In a small 220 V three-phase motor, the copper in each stator slot must be insulated from the steel core, which is 45 mm long.

Measured from the core's axis, a slot runs from 31 mm, just behind the tooth tips, to a round end of 3.4 mm radius centred at 40 mm. Its flanks lean 7.5° from the slot's centre line and run smoothly into the round. The mouth between the tips is 2.2 mm wide. With your part in place, 80 enamelled wires of 0.67 mm are drawn in through it; leave them at least 60 mm².

The coils run straight for 3 mm past each end face before they turn. A separate U-shaped wedge then closes the slot. Its legs reach out to 35.5 mm, inside your part, and need at least 4 mm of lap. Finally, varnish soaks everything.

With 24 slots a motor, that makes 240,000 a year.

Insulation here must be thin, because whatever it takes is lost to copper. I chose polyester film of 0.25 mm. At 220 V it sees 220 / 0.25 = 880 V/mm, far below what the film bears. It uses about 7 of the slot's 69 mm² and leaves 62 mm² for the wires.

The piece is die cut flat and bent hot into a channel that follows the flanks and the round end. One round bend suits the quantity and has no sharp fold to crack.

Its legs stop at 31 mm from the axis, against the backs of the tooth tips, which keep it from sliding out toward the bore. They stand about 4 mm apart there, clear of the 2.2 mm mouth, so the wires don't catch on them. The wedge's legs lap them by 35.5 − 31 = 4.5 mm.

The channel is 51 mm long. The 3 mm beyond each end of the core keeps the straight part of the coils off the sheet edges.

The model, in OpenSCAD:

```openscad
// Slot liner.

$fn = 96;

CORE_L = 45;
SLOTS = 24;
SLOT_IN = 31;
SLOT_AT = 40;
SLOT_R = 3.4;
LINER_T = 0.25;
CUFF = 3;
FLANK = 180 / SLOTS;
LINER_L = CORE_L + 2 * CUFF;
eps = 0.01;

// A stator slot between parallel-sided teeth, from x = start to its round end.
module slot_section(inset, start, centre, radius) {
    r = radius - inset;
    x = centre - r * sin(FLANK);
    y = r * cos(FLANK);
    low = y - (x - start) * tan(FLANK);
    sweep = 90 + FLANK;
    steps = ceil($fn * sweep / 180);
    polygon(concat(
        [for (i = [0 : steps])
            let (a = sweep * (2 * i / steps - 1))
            [centre + r * cos(a), r * sin(a)]],
        [[start, low], [start, -low]]
    ));
}

module film_channel(t, r, centre, tips) {
    translate([0, 0, -CUFF])
        linear_extrude(height = LINER_L)
            difference() {
                slot_section(0, tips, centre, r);
                slot_section(t, tips - eps, centre, r);
            }
}

film_channel(LINER_T, SLOT_R, SLOT_AT, SLOT_IN);
```
